- One of two side walls of a folding drone arm's hinge. It carries the pivot, guides the latch and stops the arm at both ends of its swing.
- Datum: pivot axis, x outward, y up. The pivot is 4.03 mm where it is pressed into one wall, and 3.96 mm where it passes through the other. Both walls have the same hole.
- Deck plates lie at y -9 and +19. Their M2.5 screws enter at x -39 and -19, 10 mm from the hinge's mid-plane. The walls' inner faces are 15.5 mm apart.
- A 4 mm latch pin slides level at y 5.5, from x -6.5 to -19.2. It locks at x -11.7 and must not rise more than 0.03 mm there.
- A fixed bar with 3.96 mm ends sits at x -31, y 5.5.
- The arm's shoulder is 6 mm from the pivot. It must stop with the arm 5° above level, and again hanging plumb.
- Load per wall: 165 N inward on the stop, 7 mm above the pivot, and 20 N up from the latch.
- Outdoor use. 4,000 a year.

The arm's angle depends on this part's pivot hole, latch slot and two stop faces. Milling them in one clamping from 7075-T6 plate lets them hold 0.02 mm from the pivot. The small stop contacts call for the strong alloy, and anodising suits outdoor use.

The thickness is 4.5 mm. That centres the M2.5 threads 10 mm from the mid-plane and leaves 1 mm of metal on each side of them.

The front face leans 5°, so the shoulder meets it flat with the arm raised. The underside, 6 mm below the pivot, stops the hanging arm. The slot is 4.1 mm wide and set slightly low, so its roof is 0.03 mm above the pin and the spare play is underneath.

Two windows and a notch at the back save mass. The lower threads run out into the notch and the lower window, so they can be tapped right through. The upper threads are blind.

The model, in build123d:

```python
"""Hinge cheek."""

import math
from build123d import *

ARM_TILT = 5  # a locked arm rises by this angle
SCREW_D = 2.5
TAP_DRILL = 2.05
TAP_DEPTH, DRILL_DEPTH, DRILL_POINT = 5.5, 6.5, 118  # blind threads
PLATE_GAP = 28
PIVOT_UP = 9
PIN_D = 4
CHEEK_T = 4.5
CHEEK_EDGE = 0.2
CHEEK_BACK, CHEEK_FOOT, CHEEK_TOP = -42, -13, PLATE_GAP - PIVOT_UP
CHEEK_SCREWS = (-39, -19)
STOP_AT = 6  # pivot to the socket's shoulder, and to both stop faces of a cheek
NOSE_R, NOSE_FACE_TOP = 6.5, 11
CHEEK_CREST = [(2.5, 13.5, 2), (-2, 13.5, 3), (-5, 12.5, 3), (-14.5, 12.5, 3), (-14.5, CHEEK_TOP, 0.6)]
NOTCH_TO, NOTCH_LOW, NOTCH_HIGH, POCKET_R = -35, -3, 10, 1.6
UPPER_WINDOW = [(-34, 9.5, 3), (-22, 9.5, 3), (-22, 17, 3), (-34, 17, 3)]
LOWER_WINDOW = [(-31, -7, 1.6), (-22, -7, 1.6), (-22, -2.5, 1.6), (-11, -2.5, 1.6), (-11, 1.5, 1.6), (-31, 1.5, 1.6)]
CHEEK_HOLE_D, CHEEK_HOLES = 3, [(0, 7.2), (-6, -0.5)]
LATCH_UP = 5.5
LATCH_SLOT_W = 4.1
LATCH_FRONT = -6.2
LATCH_PULL = 7.5
LATCH_AT = -11.7
LOCK_PLAY = 0.03
TILT_SIN, TILT_COS = math.sin(math.radians(ARM_TILT)), math.cos(math.radians(ARM_TILT))
ANCHOR_AT = -31
DOWN = (Align.CENTER, Align.CENTER, Align.MAX)


def outline(corners):
    """A polygon through corners (x, y, radius)."""
    area = sum(a[0] * b[1] - b[0] * a[1] for a, b in zip(corners, corners[1:] + corners[:1]))
    with BuildSketch() as sketch:
        Polygon(*[c[:2] for c in (corners if area > 0 else corners[::-1])], align=None)
        for x, y, radius in corners:
            if radius:
                fillet(sketch.vertices().sort_by_distance((x, y, 0))[0], radius)
    return sketch.sketch


def blind_thread():
    """The room of a blind M2.5 hole that goes down from z = 0."""
    with BuildPart() as hole:
        Cylinder(SCREW_D / 2, TAP_DEPTH, align=DOWN)
        Cylinder(TAP_DRILL / 2, DRILL_DEPTH, align=DOWN)
        with Locations((0, 0, -DRILL_DEPTH)):
            Cone(0, TAP_DRILL / 2, TAP_DRILL / 2 / math.tan(math.radians(DRILL_POINT / 2)), align=DOWN)
    return hole.part


def cheek_face():
    """The side of a cheek. Its leaning front stops the open arm, its underside the folded one."""
    front = [((STOP_AT - y * TILT_SIN) / TILT_COS, y, radius) for y, radius in ((-STOP_AT, NOSE_R), (NOSE_FACE_TOP, 2))]
    notch = [(CHEEK_BACK, NOTCH_HIGH, 1), (NOTCH_TO, NOTCH_HIGH, POCKET_R), (NOTCH_TO, NOTCH_LOW, POCKET_R), (CHEEK_BACK, NOTCH_LOW, 1)]
    rim = outline([(CHEEK_BACK, -PIVOT_UP, 0.6), (CHEEK_FOOT, -PIVOT_UP, 0.6), (CHEEK_FOOT, -STOP_AT, 2), *front, *CHEEK_CREST, (CHEEK_BACK, CHEEK_TOP, 0.6), *notch])
    windows = [outline(UPPER_WINDOW), outline(LOWER_WINDOW)]
    slot_play = (LATCH_SLOT_W - PIN_D) / 2
    slot_drop = slot_play - LOCK_PLAY
    slot_back = LATCH_AT - LATCH_PULL + math.sqrt(slot_play**2 - slot_drop**2)
    with BuildSketch() as side:
        add(rim)
        add(windows, mode=Mode.SUBTRACT)
        with Locations(((slot_back + LATCH_FRONT) / 2, LATCH_UP - slot_drop)):
            SlotCenterToCenter(LATCH_FRONT - slot_back, LATCH_SLOT_W, mode=Mode.SUBTRACT)
        with Locations((0, 0), (ANCHOR_AT, LATCH_UP)):
            Circle(PIN_D / 2, mode=Mode.SUBTRACT)
        with Locations(*CHEEK_HOLES):
            Circle(CHEEK_HOLE_D / 2, mode=Mode.SUBTRACT)
    return side.sketch


FOOT_THREADS = list(zip(CHEEK_SCREWS, (PIVOT_UP + NOTCH_LOW, PIVOT_UP + LOWER_WINDOW[2][1])))  # place and length; they run through

side, thread = cheek_face(), blind_thread()
with BuildPart() as cheek:
    extrude(side, amount=CHEEK_T)
    layers = cheek.edges().group_by(Axis.Z)
    chamfer(layers[0] + layers[-1], CHEEK_EDGE)
    with Locations(*[Location((x, CHEEK_TOP, CHEEK_T / 2), (-90, 0, 0)) for x in CHEEK_SCREWS]):
        add(thread, mode=Mode.SUBTRACT)
    for x, length in FOOT_THREADS:
        with Locations(Location((x, -PIVOT_UP, CHEEK_T / 2), (90, 0, 0))):
            Cylinder(SCREW_D / 2, length + 1, align=DOWN, mode=Mode.SUBTRACT)

result = cheek.part
```
